Design the end post of a belt-tensioning frame. It stands on a rail and takes the pull of the tensioning screw.

- Datum: the rail's top and the post's outer face.
- Rail: steel channel, 75 mm wide and 40 mm deep, running on past the post's outer face.
- Two M10 bolts cross the rail 22 mm below its top, 14 and 40 mm inboard of the outer face.
- A tie channel, 75 mm wide and 40 mm deep, joins the post from the inboard side, its top 168 mm above the rail.
- Screw: M16, on the centre plane, 146 mm above the rail; its 30 mm washer bears on the outer face.
- Load: 2.4 kN along the frame, either way, at screw height, as this post's share.
- Outdoors. 4,000 a year.

The post needs a wall for the screw's washer and two walls that reach down beside the rail. A U bent from one 5 mm plate of S235 gives all three, and the laser cuts every hole in the flat.

The web stops at the rail's top, because the rail runs on underneath. Only the cheeks continue, as flat tabs 40 mm deep with 11 mm bolt holes. The bend takes up 9 mm at the corner (4 mm inside radius plus plate), so a notch 9.2 mm deep ends it and keeps the tabs flat.

The cheeks are 50 mm wide, which leaves 40.8 mm at the notch. There, 149 mm below the screw, the stress is 2.4 kN × 149 mm / 2,770 mm³ = 129 N/mm², with no help counted from the tie channel's corners.

The cheeks stand 75.5 mm apart, 0.5 mm more than the rail. The screw hole is 17 mm. After welding to the tie channel, the top edge is dressed to a 4.5 mm radius.

The part in OpenSCAD (millimetres):

```openscad
// Post. A U whose web stands on the rail at z = 0, with its outside at x = 0; the cheeks run on down as flat tabs.

$fn = 96;
eps = 0.01;

CHANNEL_W = 75;
CHANNEL_H = 40;
PAD_T = 4;
RAIL_TOP = PAD_T + CHANNEL_H;
FRAME_H = 212;
POST_X = 390;  // outer face
POST_W = 50;  // cheek
POST_T = 5;  // plate
POST_R = 4;  // the tightest inside radius that it bears
POST_GAP = CHANNEL_W + 0.5;  // the bends are set to each lot of channel; at the top the welds bridge the gap
POST_H = FRAME_H - RAIL_TOP;
SEAM_R = 4.5;  // each post's welded top is dressed round; the beads down the cheeks are left off
NOTCH_DEPTH = POST_R + POST_T + 0.2;  // the notch over each flat bolt tab reaches just past the bend
NOTCH_R = 3;
NOTCH_SLOPE = 25;
TAB_R = 1.5;
BOLT_X = [350, 376];  // through bolts of class 8.8
BOLT_Z = 22;
BOLT_HOLE = 11;
SCREW_Z = 190;
SCREW_HOLE = 17;

BEND_R = POST_R + POST_T;  // outside of the bend

function arc(centre, r, from, to, n = 24) =
    [for (i = [0 : n]) let (a = from + (to - from) * i / n) centre + r * [cos(a), sin(a)]];

// The flat end of a cheek, below its notch: the web's outside is x = 0, and the rail's top y = 0.
module post_tab() {
    root = arc([NOTCH_R - NOTCH_DEPTH, -NOTCH_R], NOTCH_R, 90, 270 - NOTCH_SLOPE);
    slope_start = root[len(root) - 1];
    tip_y = slope_start.y + slope_start.x * tan(NOTCH_SLOPE);
    tip_centre = [-TAB_R, tip_y + TAB_R * tan(NOTCH_SLOPE) - TAB_R / cos(NOTCH_SLOPE)];

    difference() {
        polygon(concat(
            root,
            arc(tip_centre, TAB_R, 90 - NOTCH_SLOPE, 0),
            arc([-TAB_R, TAB_R - CHANNEL_H], TAB_R, 0, -90),
            // the top edge laps into the flat of the cheek
            [[-POST_W, -CHANNEL_H], [-POST_W, eps], [-BEND_R, eps], [-BEND_R, 0]]
        ));
        for (x = BOLT_X)
            translate([x - POST_X, BOLT_Z - RAIL_TOP])
                circle(d = BOLT_HOLE);
    }
}

// A quarter of a round post with the bend's outside radius and a dressed top.
module corner() {
    rotate_extrude(angle = 90)
        hull() {
            square([BEND_R, POST_H - SEAM_R]);
            square([BEND_R - SEAM_R, POST_H]);
            translate([BEND_R - SEAM_R, POST_H - SEAM_R])
                circle(SEAM_R);
        }
}

module outside() {
    hull()
        for (x = [-POST_W, -BEND_R], side = [0, 1])
            mirror([0, side, 0])
                translate([x, POST_GAP / 2 + POST_T - BEND_R, 0])
                    corner();
}

module inside() {
    translate([-POST_T - POST_W, -POST_GAP / 2, -eps])
        linear_extrude(POST_H + 2 * eps)
            offset(r = POST_R) offset(delta = -POST_R)
                square([POST_W, POST_GAP]);
}

module post() {
    difference() {
        outside();
        inside();
        translate([-POST_T - eps, 0, SCREW_Z - RAIL_TOP])
            rotate([0, 90, 0])
                cylinder(h = POST_T + 2 * eps, d = SCREW_HOLE);
    }
    for (y = [-POST_GAP / 2, POST_GAP / 2 + POST_T])
        translate([0, y, 0])
            rotate([90, 0, 0])
                linear_extrude(POST_T)
                    post_tab();
}

post();
```
